Design the hand lever that clamps a net post to a table. Sizes are in mm from its pivot, a 5 mm rivet through an arm 20 wide; outward is away from the table.

Inward, it carries a steel plate 20 long and 50 wide, centred 29 in, whose underside lies level 7.5 below the pivot when clamped. Outward, a coil spring (14 outside, 10 bore) stands 45 out and pushes down with 107 N; its lower end then sits about 26 below the pivot. Squeezing the handle up towards the arm opens the jaw. The arm's lower edge, 10 below the pivot as far as 85 out, ends that travel after 13°, when the spring pushes with 185 N. The arm also has a heel, 20 below the pivot from 0 to 15 in, which must fit inside the lever.

One hand has to open it with no more than 100 N at the end of the handle. 10,000 a year, for indoor use.

Squeeze force sets the length: 185 N at 45 mm, against a hand at 100 mm, takes about 83 N. The handle therefore ends 100 mm from the pivot.

The lever is a U-channel of 1.5 mm S235 with its web below. That makes a smooth grip and a floor for the spring. It is 24 mm wide outside and 21 inside, so it straddles the 20 mm arm with 0.5 mm each side. The web lies 24 mm below the pivot, which leaves the heel its room.

When clamped, the web falls 5° outward, and that gives the handle its travel before it meets the arm. The flanges under the jaw plate are cut at the same 5°, so the plate lies level. Ears rise round the 5.3 mm rivet holes. A 2 mm high cone embossed in the web centres the spring.

Squeezed, the moment at the spring is 83 x 55 = 4.6 Nm, which the channel, about 12 mm deep there, carries at about 40 MPa. It comes from a progressive die and is powder coated with its plate.

The part in OpenSCAD (millimetres):

```openscad
// Clamp lever, drawn with its web level: x runs outward from the pivot, z up from the web's underside, 24 below the pivot.
//
// FULCRUM_OUT, FULCRUM_DOWN and SPRING_OUT are measured from the table's top edge.

$fn = 96;
eps = 0.01;

HALF_L = 1370;
BOARD_T = 16;
TUBE = 20;
CLAMP_T = 1.5;
FULCRUM_OUT = 15;
FULCRUM_DOWN = 12;
FULCRUM_H = 24;
FULCRUM_HOLE = 5.3;
EAR_R = 9;
JAW_L = 40;
HANDLE_L = 100;
HANDLE_H = 16;
HANDLE_TIP = 6;
LEVER_TILT = 5;
LEVER_PLAY = 1;
PLATE_T = 2;
PAD_T = 1.5;
SPRING_OUT = 60;
// embossed spring seats
SEAT_D = 4.5;
SEAT_H = 2;
LEVER_W = TUBE + 2 * CLAMP_T + LEVER_PLAY;
LEVER_PINS = [[0, FULCRUM_H, FULCRUM_HOLE]];
JAW_DOWN = BOARD_T + PAD_T + PLATE_T;

// Height of the lever's flanges where they lie flat under the jaw plate.
function jaw_edge(x) =
    FULCRUM_H + (FULCRUM_DOWN - JAW_DOWN) / cos(LEVER_TILT) + x * tan(LEVER_TILT);

LEVER_SEAT = (SPRING_OUT - FULCRUM_OUT) / cos(LEVER_TILT) + (FULCRUM_H - CLAMP_T) * tan(LEVER_TILT);
// corners as [x, z, fillet radius]
LEVER_SIDE = [
    [HANDLE_L, 0, 0],
    [HANDLE_L, HANDLE_TIP, 2],
    [EAR_R + 5, HANDLE_H, 4],
    [EAR_R, FULCRUM_H + EAR_R, 7],
    [-EAR_R, FULCRUM_H + EAR_R, 7],
    [-EAR_R - 3, jaw_edge(-EAR_R - 3), 3],
    [-JAW_L, jaw_edge(-JAW_L), 3],
    [-JAW_L, 0, 0]
];

function xy(p) = [p[0], p[1]];
function unit(v) = v / norm(v);

// Points of the arc of radius r that rounds corner p between its neighbours a and b.
function fillet(a, p, b, r) =
    r == 0 ? [p] :
    let (
        u = unit(a - p),
        v = unit(b - p),
        half = acos(u * v) / 2,
        centre = p + unit(u + v) * r / sin(half),
        side = sign(cross(p - a, b - p)),
        start = atan2(-u[1], -u[0]) - 90 * side,
        turn = 180 - 2 * half,
        steps = ceil($fn * turn / 360)
    )
    [for (i = [0 : steps])
        let (angle = start + side * turn * i / steps)
        centre + r * [cos(angle), sin(angle)]];

module rounded_polygon(corners) {
    n = len(corners);
    polygon([
        for (i = [0 : n - 1])
            each fillet(xy(corners[(i + n - 1) % n]), xy(corners[i]),
                        xy(corners[(i + 1) % n]), corners[i][2])
    ]);
}

module rounded_rect(w, h, r) {
    offset(r = r) square([w - 2 * r, h - 2 * r], center = true);
}

// A U of sheet along x, bent at a radius of one thickness, with holes [x, z, d] through both flanges.
module channel(side, width, t, pins) {
    depth = max([for (corner = side) corner[1]]);
    intersection() {
        rotate([90, 0, 0])
            linear_extrude(width + 2 * eps, center = true)
                difference() {
                    rounded_polygon(side);
                    for (pin = pins)
                        translate(xy(pin)) circle(d = pin[2]);
                }

        translate([0, 0, depth])
            rotate([90, 0, 90])
                linear_extrude(2 * HALF_L, center = true)
                    difference() {
                        rounded_rect(width, 2 * depth, 2 * t);
                        rounded_rect(width - 2 * t, 2 * (depth - t), t);
                    }
    }
}

// The cone runs on below z = 0 by eps.
module seat(d, height) {
    translate([LEVER_SEAT, 0, -eps])
        cylinder(h = height + eps, r1 = d / 2 + height + eps, r2 = d / 2);
}

difference() {
    union() {
        channel(LEVER_SIDE, LEVER_W, CLAMP_T, LEVER_PINS);
        translate([0, 0, CLAMP_T]) seat(SEAT_D, SEAT_H);
    }
    seat(SEAT_D, SEAT_H);
}
```
